- Sits under the heads of six M4 screws that hold a robot's wrist to its pitch reducer, so that they can be fully tightened on a soft wall.
- Wall: cast aluminium, 6 mm thick, at the bottom of a 28 mm bore. Datum: the wall's face on the bore's axis.
- Screws: class 12.9, on a 17 mm circle, equally spaced, 6.6 kN each. Heads 7 mm across and 4 mm high; holes in the wall 4.5 mm.
- Three 3 mm dowels end flush with the wall on a 21 mm circle.
- A gear turns 7.3 mm in front of the wall.
- Surroundings: semi-fluid grease.
- 400 a year.

A 7 mm head over a 4.5 mm hole bears on only 22.6 mm². At 6.6 kN that is 292 MPa, which cast aluminium doesn't stand. A steel disc lets the load spread before it reaches the wall: through 1.9 mm of steel each head acts over a circle of about 10.8 mm. Neighbouring circles overlap a little, since the screws stand 8.5 mm apart, and the mean pressure falls to some 100 MPa.

The gear forbids more thickness. Disc and head together take 5.9 of the 7.3 mm, which leaves 1.4 mm. The next sheet, 2.66 mm, would leave only 0.6 mm.

One disc for all six screws is easier to place at the bottom of a bore than six washers, and it can't turn. It is 27 mm across, so it drops into the 28 mm bore, and it also covers the three dowels. It is laser-cut from HC420LA sheet with six 4.5 mm holes, tumbled and zinc-plated.

The usual DC01 is too soft for this. The heads press on the disc itself with the full 292 MPa, and DC01 yields at 280 MPa at most, so they could sink in and the screws would lose preload. HC420LA yields at no less than 420 MPa.

The part in build123d (millimetres):

```python
"""Pressure disc."""

import math
from build123d import *

PITCH = {3: 0.5, 4: 0.7, 5: 0.8, 6: 1, 8: 1.25, 10: 1, 12: 1.75, 16: 2, 20: 1.5}  # of metric threads; M10 and M20 are fine threads
CLEAR = {3: 3.4, 4: 4.5, 5: 5.5, 6: 6.6, 8: 9, 12: 13.5, 16: 18}
SHEET = 1.9  # HC420LA: the screws' heads would sink into DC01


def ring(circle, count, first=0.0):
    return at_angles(circle, [first + 360 * k / count for k in range(count)])


def at_angles(circle, angles):
    return [(circle / 2 * math.cos(math.radians(a)), circle / 2 * math.sin(math.radians(a))) for a in angles]


Z = (0, 0, 1)
CUT = Mode.SUBTRACT
H17_OUT_SPOTS = ring(17, 6)
PRESSURE_DISC = 27


def corners(points, closed=True):
    """Edges through points (x, y[, corner radius])."""
    spots, count, stops = [Vector(p[0], p[1]) for p in points], len(points), []
    for k, point in enumerate(points):
        here = spots[k]
        if len(point) < 3 or not point[2]:
            stops.append((here, None, here))
            continue
        a, b = (spots[k - 1] - here).normalized(), (spots[(k + 1) % count] - here).normalized()
        half = math.acos(a.dot(b)) / 2
        reach = point[2] / math.tan(half)
        stops.append((here + a * reach, here + (a + b).normalized() * (point[2] / math.sin(half) - point[2]), here + b * reach))
    edges = []
    for k, (start, middle, end) in enumerate(stops):
        if middle is not None:
            edges.append(Edge.make_three_point_arc(start, middle, end))
        if (closed or k < count - 1) and (stops[(k + 1) % count][0] - end).length > 1e-5:
            edges.append(Edge.make_line(end, stops[(k + 1) % count][0]))
    return edges


def figure(points):
    """A sketch face through points (x, y[, corner radius]), looking up."""
    turn = sum(a[0] * b[1] - b[0] * a[1] for a, b in zip(points, [*points[1:], points[0]]))
    return Face(Wire(corners(points if turn > 0 else points[::-1])))


def disc(d, x=0.0, y=0.0):
    return Face(Wire.make_circle(d / 2, Plane((x, y, 0))))


def spun(outline, on=Plane.XY):
    """The solid that an outline (radius, z[, corner radius]) sweeps about a plane's normal."""
    return Solid.revolve(Plane.XZ * figure(outline), 360, Axis.Z).moved(on.location)


def hole_outline(holes):
    """Half the section of one hole, from its mouth at z = 0 down."""
    r, deep, points = holes.d / 2, holes.depth, [(0, 0)]
    if holes.sink:
        points += [(holes.sink[0] / 2, 0), (holes.sink[0] / 2, -holes.sink[1]), (r, -holes.sink[1])]
    elif holes.cone:
        points += [(holes.cone / 2, 0), (r, r - holes.cone / 2)]
    else:
        points.append((r, 0))
    points.append((r, -deep))
    if holes.blind and holes.kind != "drill":
        r, deep = pilot_drill(holes) / 2, pilot_depth(holes)
        points += [(r, -holes.depth), (r, -deep)]
    return points + [(0, -deep - (0.6 * r if holes.blind else 0))]


def pilot_drill(holes):
    return {"tap": round(holes.d - PITCH.get(holes.d, 0) + 0.001, 1), "ream": round(holes.d - 0.2, 1), "drill": holes.d}[holes.kind]


def pilot_depth(holes):
    return holes.depth + {"tap": 2 * PITCH.get(holes.d, 0), "ream": 0.52, "drill": 0}[holes.kind] * holes.blind


def drill(*patterns):
    """Cuts patterns of holes in the open part."""
    tools = []
    for holes in patterns:
        one = spun(hole_outline(holes))
        tools += [one.moved(holes.face.location * Pos(x, y)) for x, y in holes.spots]
    add(tools, mode=CUT)


def plate(face, t, *holes):
    with BuildPart() as piece:
        extrude(face, t, dir=Z)
        if holes:
            drill(*holes)
    return piece.part


def pierced(face, spots, d):
    return face.cut(*(disc(d, x, y) for x, y in spots))


PRESSURE_FACE = pierced(disc(PRESSURE_DISC), H17_OUT_SPOTS, CLEAR[4])

result = plate(PRESSURE_FACE, SHEET)
```
